- Purpose: holds the fixed end of a vacuum valve's bellows and closes the housing round it.
- Datum: the housing flange's upper face, z = 0, with z upwards.
- Flange: 34.8 mm opening, with a step 42.8 mm wide and 1.5 mm deep at its mouth. An O-ring, 37 mm inside with 2 mm cord, lies in the step and needs an inner wall.
- Bellows: 32 mm outside, 22 mm inside, 0.1 mm foil, upper end at z = -2.5. Its outer edge is joined leak-tight.
- A 19.94 mm stem slides through the middle.
- The drive's base comes down from above. It has a recess 46.1 mm wide and 1.4 mm deep, and must press on this ring, not on the flange. A slot in the base, above the ring, takes the bellows' air outside.
- Line pressure lifts the ring with up to 346 N.
- Underside in vacuum to 1e-8 mbar.
- 2,000 pieces a year.

This ring is clamped, sealed and welded within a height of 4 mm. I turn it from 316L bar, since its underside is in the vacuum and it is welded to foil.

The clamped flange is 46 mm across and 1.5 mm thick. In a recess of 1.4 mm it leaves the base 0.1 mm clear of the housing, so the whole clamping force goes through the ring. Below it a 37.2 mm spigot reaches 1.2 mm into the step. It holds the O-ring from inside, against the pull of the vacuum, and stays 0.3 mm off the step's floor.

The lowest part is 32 mm wide, like the bellows. It ends in a 0.4 mm lip with a 0.9 mm slot behind, so the lip heats up about as readily as the foil.

The 22 mm bore leaves 1 mm round the stem for the bellows' air. It opens to 30 mm near the top, which widens the way to the slot.

The model, in build123d:

```python
"""Top ring. Here z = 0 is its lower end, 2.5 mm below the housing flange's upper face."""

from build123d import *

EDGE = 0.3
STACK_D = 57.5
LIP_H, LIP_GAP, LIP_ROOT = 0.4, 0.9, 29.5  # weld lip for the bellows
LIP_STEP = LIP_H + LIP_GAP
BELLOWS_D, BELLOWS_BORE = 32, 22
RING_D, RING_FLANGE_H, RING_SPIGOT_D, RING_SPIGOT_H = 46, 1.5, 37.2, 1.2
RING_BORE, RING_FLOOR = 30, 2.8
RING_H = LIP_STEP + RING_SPIGOT_H + RING_FLANGE_H
UP = (Align.CENTER, Align.CENTER, Align.MIN)


def boss(d, h, z=0):
    with Locations((0, 0, z)):
        Cylinder(d / 2, h, align=UP)


def bore(d, h, z=0):
    with Locations((0, 0, z)):
        Cylinder(d / 2, h, align=UP, mode=Mode.SUBTRACT)


def groove(root, w, z):
    """An outside groove down to the diameter root."""
    with Locations((0, 0, z)):
        add(tube(STACK_D, root, w), mode=Mode.SUBTRACT)


def rim(piece, d, z):
    """The round edge of diameter d at height z."""
    circles = piece.edges().filter_by(GeomType.CIRCLE)
    return circles.filter_by(lambda e: abs(e.radius - d / 2) + abs(e.arc_center.Z - z) < 0.001)


def tube(d, inside, length):
    with BuildPart() as piece:
        boss(d, length)
        bore(inside, length)
    return piece.part


with BuildPart() as ring:
    boss(BELLOWS_D, LIP_STEP)
    groove(LIP_ROOT, LIP_GAP, LIP_H)
    boss(RING_SPIGOT_D, RING_H - LIP_STEP, LIP_STEP)
    boss(RING_D, RING_FLANGE_H, RING_H - RING_FLANGE_H)
    bore(BELLOWS_BORE, RING_H)
    bore(RING_BORE, RING_H, RING_FLOOR)
    chamfer(rim(ring, RING_D, RING_H), EDGE)

result = ring.part
```
